Please design the axle that a clear plastic shield turns on, one at each side of a benchtop washer. Users open and shut the shield by hand many times a day, and everything gets wiped with disinfectant.

Measure outward from the seat in the cover's side, x = 0. Behind it is an M4 thread, 14 mm deep; seat and thread are in a block of ABS, glued inside the cover. In front, a 6.4 mm clearance hole runs out through the cover's skin to x = 4.4. Next comes a loose nylon washer, 1.6 thick with a 6.4 bore. The shield's side sheet is 3 mm thick, with a 6.4 mm hole and its middle at x = 8.8. It leans 5 degrees from square to the axis and must turn freely without coming off. It may pull with 20 N in any direction. Yearly need: 800.

One turned shoulder screw does the job. It tightens on its shoulder, so it never pinches the sheet. It must be done up gently, though, to 0.2 N m: that already presses the shoulder with about 250 N on a ring of ABS of 10 mm2, or 24 MPa, and twice as much would crush it. A drop of cyanoacrylate in the thread keeps the shield's turning from undoing it. Stainless 303 stands the wiping and cuts well on a lathe.

The shoulder is 6 mm in diameter, for 0.4 mm of play in the square holes, and 12 mm long. The lean leaves the sheet's hole only 6.4 x cos 5° - 3 x sin 5° = 6.11 mm clear, so the play there is 0.1 mm: the sheet turns freely, but the shoulder must not come out over 6 mm. The leaning sheet's outer face is at x = 10.3 on the axis and 0.4 mm farther out at the head's edge, which leaves about 1.3 mm free under the head. The head is 9 mm across, wider than the hole, and only 2 mm thick, with a slot for a screwdriver.

The thread is 10 mm long, with a relief under the shoulder so that it seats flat. If that 3 mm neck took all the bending, 20 N x 8.8 mm = 176 N mm would give 65 MPa, well inside what 303 bears.

The model, in CadQuery:

```python
"""Shield pivot. Its z is the brief's x: z = 0 is the seat, and the head points to +z."""

import cadquery as cq

PITCH = {2.5: 0.45, 3: 0.5, 4: 0.7, 5: 0.8, 6: 1.0}
PIVOT_D = 6
PIVOT_SHOULDER, PIVOT_THREAD, PIVOT_HEAD = 12, 10, (9, 2)
PIVOT_SLOT = (1.2, 1)


def turned(profile):
    """A body of revolution about z from (radius, z)."""
    return cq.Workplane("XZ").polyline(profile).close().revolve(360, (0, 0, 0), (0, 1, 0))


def stud_profile(d, length, relief=1.4):
    """A thread below z = 0 with its chamfer, and a relief under the shoulder."""
    root = d / 2 - 0.7 * PITCH[d]
    return [(0, -length), (root, -length), (d / 2, -length + d / 2 - root), (d / 2, -relief), (root, -relief), (root, 0)]


def head_profile(d, z, height, edge=0.5):
    return [(d / 2, z), (d / 2, z + height - edge), (d / 2 - edge, z + height), (0, z + height)]


PIVOT_PROFILE = [*stud_profile(4, PIVOT_THREAD), (PIVOT_D / 2 - 0.3, 0), (PIVOT_D / 2, 0.3), (PIVOT_D / 2, PIVOT_SHOULDER), *head_profile(PIVOT_HEAD[0], PIVOT_SHOULDER, PIVOT_HEAD[1])]

slot = (
    cq.Workplane("XY", origin=(0, 0, PIVOT_SHOULDER + PIVOT_HEAD[1]))
    .rect(2 * PIVOT_HEAD[0], PIVOT_SLOT[0])
    .extrude(-PIVOT_SLOT[1])
)
pivot = turned(PIVOT_PROFILE).cut(slot)

result = pivot
```
